This upright plate is the inboard wall of a rubber-track frame and passes half the weight of a 764 kg sprayer, 3.75 kN, from two cross beams to the rollers. All positions are in mm from the sprocket's axis, rearward and up. Six roller axles lie 80 below it, from 121 to 851 at 146 pitch, and a carrier roller's axle lies at 494, 52 above. The axles have M16 ends and arrive with their wheels mounted, to be clamped by nuts. A gearmotor (60 spigot, 270 N m peak) sits on the axis with four M8 screws at radius 66, at 23, 85, 241 and 303 degrees from rearward, turning upward. Beams 60 wide and 40 high butt on at 194 and 778, tops at 8. A level plate joins on from 151 to 836, its top 5 below the axis. The track runs at radius 55 round the rollers and 97 round the sprocket. Mud and stones; 400 a year.

One flat plate of 8 mm S235 can hold every axis in line, because the laser cuts all the seats in one setting.

The axles go into slots 16.5 mm wide, so complete wheels slide in. The roller slots open downward and the carrier's upward: in both cases the load pushes the axle against the closed end, and the nuts only clamp. The mouths are flared to lead the axle in.

Round each roller the edge follows a 42 mm radius, 13 mm inside the track. The nose has a radius of 78 mm, which leaves 8 mm of steel outside the gearmotor's screws and 19 mm to the track. The spigot's hole is 60.4 mm. The four holes are tapped M8 through the plate; at peak torque each screw carries 270 / (4 x 0.066) = 1.0 kN.

At each cross beam the plate has a land 76 mm wide, so 8 mm remain on either side for the weld.

CAD program (FreeCAD, mm):

```python
"""Inner plate. x points rearward and y up; the sprocket's axis lies at (-701, 165), and y = 0 is the ground."""

import math
import FreeCAD as App
import Part
from FreeCAD import Vector

EDGE = 0.3  # the edges of the plate's outline are broken by this much; 0 gives the plate as it leaves the laser
LINK_PITCH = 60
CARCASS = 16
TREAD = 14
ROLLER_R = 55
ROLLER_PITCH = 146
ROLLER_Z = TREAD + CARCASS + ROLLER_R
ROLLER_XS = [-580 + ROLLER_PITCH * k for k in range(6)]
TEETH = 11
SPROCKET_X = -701
SPROCKET_Z = 165
SPROCKET_R = TEETH * LINK_PITCH / math.tau - CARCASS / 2
IDLER_X = 303
IDLER_Z = 169
IDLER_R = 83
CARRIER_X = -207
CARRIER_R = 40
CARRIER_Z = SPROCKET_Z + SPROCKET_R - CARRIER_R + (IDLER_Z + IDLER_R - SPROCKET_Z - SPROCKET_R) * (CARRIER_X - SPROCKET_X) / (IDLER_X - SPROCKET_X)
AXLE_SLOT = 16.5
FRAME_T = 8
PLATE_TOP = 160
GEARBOX_SPIGOT = 60
MOTOR_ANGLE = 163
GEARBOX_BOLT_R = 66
GEARBOX_BOLTS = (78, 140, 220, 282)
AXLE_BEAM, AXLE_BEAM_XS, AXLE_BEAM_TOP = (60, 40, 4), (-507, 77), 173  # the cross beams' width, height and wall, their places and their tops; 133 remain between them and the ground


def polar(r, degrees):
    return r * math.cos(math.radians(degrees)), r * math.sin(math.radians(degrees))


def tangent_angles(wheels):
    """Outward normal of each straight of a band round wheels (x, y, radius), counter-clockwise."""
    return [math.degrees(math.atan2(b[1] - a[1], b[0] - a[0]) - math.acos((a[2] - b[2]) / math.dist(a[:2], b[:2]))) for a, b in zip(wheels, wheels[1:] + wheels[:1])]


def band(wheels):
    """The arcs and straights of a taut band round wheels."""
    angles, edges = tangent_angles(wheels), []
    on = lambda wheel, angle: Vector(wheel[0], wheel[1], 0) + Vector(*polar(wheel[2], angle), 0)
    for k, wheel in enumerate(wheels):
        start, wrap = angles[k - 1], (angles[k] - angles[k - 1]) % 360
        edges.append(Part.Arc(*(on(wheel, start + wrap * f) for f in (0, 0.5, 1))).toShape())
        edges.append(Part.LineSegment(on(wheel, angles[k]), on(wheels[(k + 1) % len(wheels)], angles[k])).toShape())
    return edges


def hull(wheels):
    return Part.Face(Part.Wire(band(wheels))).extrude(Vector(0, 0, FRAME_T))


def polygon(points):
    wire = Part.makePolygon([Vector(x, y, 0) for x, y in points + points[:1]])
    return Part.Face(wire).extrude(Vector(0, 0, FRAME_T))


def disc(x, y, r):
    return Part.makeCylinder(r, FRAME_T, Vector(x, y, 0))


nose_r = 78
nose_hole = GEARBOX_SPIGOT + 0.4
bolts = [polar(GEARBOX_BOLT_R, MOTOR_ANGLE + a) for a in GEARBOX_BOLTS]
bolt_d = 8

first, last, scallop = ROLLER_XS[0], ROLLER_XS[-1], ROLLER_Z - 3
plate = polygon([(first, scallop), (last, scallop), (last + 15, PLATE_TOP - 30), (last - 15, PLATE_TOP), (first, PLATE_TOP)])
lobes = [
    hull([(SPROCKET_X, SPROCKET_Z, nose_r), (first, ROLLER_Z, 42), (first + 50, PLATE_TOP - 30, 30)]),
    hull([(CARRIER_X, PLATE_TOP - 10, 32), (CARRIER_X, CARRIER_Z, 20)]),
    hull([(last, ROLLER_Z, 42), (last + 14, ROLLER_Z + 10, 38)]),
]
lobes += [disc(x, ROLLER_Z, 42) for x in ROLLER_XS[1:-1]]
beam_w = AXLE_BEAM[0] + 16
lobes += [Part.makeBox(beam_w, AXLE_BEAM[1], FRAME_T, Vector(x - beam_w / 2, AXLE_BEAM_TOP - AXLE_BEAM[1], 0)) for x in AXLE_BEAM_XS]
plate = plate.multiFuse(lobes).removeSplitter()

corners = [e for e in plate.Edges if e.BoundBox.ZLength > FRAME_T / 2 and abs(e.CenterOfMass.y - scallop) < 1e-3]
plate = plate.makeFillet(3, corners)

cuts = []
for x, y in [(x, ROLLER_Z - 30) for x in ROLLER_XS] + [(CARRIER_X, CARRIER_Z + 30)]:
    cuts.append(hull([(x, y + 30, AXLE_SLOT / 2), (x, y - 30, AXLE_SLOT / 2)]))
lead = AXLE_SLOT / 2 + 6
for x, y in [(x, ROLLER_Z - 45) for x in ROLLER_XS] + [(CARRIER_X, CARRIER_Z + 22)]:  # lead-ins
    cuts.append(polygon([(x + lead, y), (x, y + lead), (x - lead, y), (x, y - lead)]))
cuts.append(disc(SPROCKET_X, SPROCKET_Z, nose_hole / 2))
cuts += [disc(SPROCKET_X + x, SPROCKET_Z + y, bolt_d / 2) for x, y in bolts]
plate = plate.cut(cuts)

if EDGE:
    sides = [f for f in plate.Faces if f.BoundBox.ZLength < 0.1]
    plate = plate.makeChamfer(EDGE, [e for f in sides for e in f.OuterWire.Edges])

result = plate.translated(Vector(0, 0, -FRAME_T / 2))
Part.show(result)
```
